- Closes the side opening of a planked cabinet, through which a kettle's drawer comes out.
- Datum: the hinge pin's line, at the opening's mid-height.
- The opening runs 207.5 mm from that line to the cabinet's front edge, and is 300 mm high.
- Surrounding planks: 12 mm thick, seams every 100 mm.
- Two bought 40 × 40 mm hinges, 75 mm above and below the middle; leaf holes 11.3 mm from the pin, 12 mm either side of each hinge's middle.
- A bought cam lock: 19 mm barrel with flats 16 mm apart, cam 35 mm long, which must catch behind the plank below.
- Inside it carries a 100 × 20 mm stop block that keeps the drawer in, centred 84.5 mm from the pin and 61 mm below the middle. Push: about 40 N.
- It swings through 180°, near steam.
- One a year.

A solid board this wide would swell and jam in steam, so the door is 12 mm plywood, flush with the planks, laser-cut and varnished. It measures 207 × 298.8 mm, which leaves 0.5 mm to the hinge line and 0.6 mm above and below.

Two V-grooves, 1.1 mm deep and 50 mm either side of the middle, are routed across the face. They carry on the seams of the planks.

The lock's hole is 19.2 mm across with flats 16.2 mm apart, so the barrel can't turn with the key. It lies 130 mm below the middle, only 19.4 mm above the lower edge. From there the 35 mm cam reaches about 14 mm behind the plank below.

Pilots for the stop block go in from the back and end after 9 mm, so they don't show outside.

CAD program (build123d, mm):

```python
"""Door."""

import math
from build123d import *

def sin(degrees):
    return math.sin(math.radians(degrees))


def cos(degrees):
    return math.cos(math.radians(degrees))


UP = (0, 0, 1)
DOWN = (0, 0, -1)
SIDES = (-1, 1)
ON = (Align.CENTER, Align.CENTER, Align.MIN)
UNDER = (Align.CENTER, Align.CENTER, Align.MAX)
PILOT = {2: 1.4, 2.2: 1.6, 2.5: 1.7, 2.9: 2.1, 3: 2, 4: 2.7, 4.8: 3.2, 5: 3.3, 6: 4.5, 8: 6}  # pilot drill in wood
BOARD = 12
CABINET_W = 450
PLANK_W = 100
SEAM, SWELL = 0.5, 1.2  # chamfer on the edges of boards, and the gap that lets each swell
GROOVE = SEAM + SWELL / 2
KETTLE_AT = (247, -102)
DOOR_ROWS, DOOR_Y, DOOR_GAP, DOOR_HINGE_Z = 3, -17.5, 1, 75  # on the door and its jamb x runs to the rear from the hinges, and y up from the middle
DOOR_H = DOOR_ROWS * PLANK_W - SWELL
DOOR_LOCK_AT = (-147, -130)
POT_STOP_AT = (KETTLE_AT[1] - DOOR_Y, -61)
POT_STOP_SCREW = 35
BUTT_HINGE_HX = 11.3
BUTT_HINGE_HY = 12
LOCK_D = 19
LOCK_FLAT = 16
LOCK_PLAY = 0.2


def at(origin, z=UP, x=None):
    """A place whose z axis, and x axis if given, point these ways."""
    return Plane(origin, x_dir=x, z_dir=z).location


def on_top(points, z):
    return [Pos(x, y, z) for x, y in points]


def from_below(points, z=0):
    return [at((x, y, z), DOWN) for x, y in points]


def drill(places, d, depth, sink=0):
    """Holes down the -z of each place; sink is the diameter of a 90 degree countersink."""
    with Locations(*places):
        Cylinder(d / 2, depth, align=UNDER, mode=Mode.SUBTRACT)
        if sink:
            Cone(d / 2, sink / 2, (sink - d) / 2, align=UNDER, mode=Mode.SUBTRACT)


def groove(places, length, depth=GROOVE):
    """V-grooves along the x of each place, in the face that it stands on."""
    with Locations(*places):
        Box(length, depth * math.sqrt(2), depth * math.sqrt(2), rotation=(45, 0, 0), mode=Mode.SUBTRACT)


def plan(origin, turn, points):
    """Points of something that stands turned at origin, seen from above."""
    return [(origin[0] + x * cos(turn) - y * sin(turn), origin[1] + x * sin(turn) + y * cos(turn)) for x, y in points]


def hinge_screws(side):
    return [(side * BUTT_HINGE_HX, z + y) for z in (-DOOR_HINGE_Z, DOOR_HINGE_Z) for y in (-BUTT_HINGE_HY, BUTT_HINGE_HY)]


def door_panel(side):
    """The door, or its jamb: grooved to go on with the planks."""
    width = CABINET_W / 2 - side * DOOR_Y - DOOR_GAP / 2
    middle = side * (width + DOOR_GAP) / 2
    with BuildPart() as panel:
        with Locations((middle, 0)):
            Box(width, DOOR_H, BOARD, align=ON)
        groove(on_top([(middle, way * PLANK_W / 2) for way in SIDES], BOARD), width)
        drill(on_top(hinge_screws(side), BOARD), PILOT[3], BOARD)
    return panel.part


def shifted(origin, points):
    return plan(origin, 0, points)


def pair(pitch):
    return [(-pitch, 0), (pitch, 0)]


with BuildPart() as door:
    add(door_panel(-1))
    with BuildSketch():
        with Locations(DOOR_LOCK_AT):
            Circle((LOCK_D + LOCK_PLAY) / 2)
            Rectangle(LOCK_FLAT + LOCK_PLAY, 2 * LOCK_D, mode=Mode.INTERSECT)
    extrude(amount=BOARD, mode=Mode.SUBTRACT)
    drill(from_below(shifted(POT_STOP_AT, pair(POT_STOP_SCREW))), PILOT[3], 9)

result = door.part
```
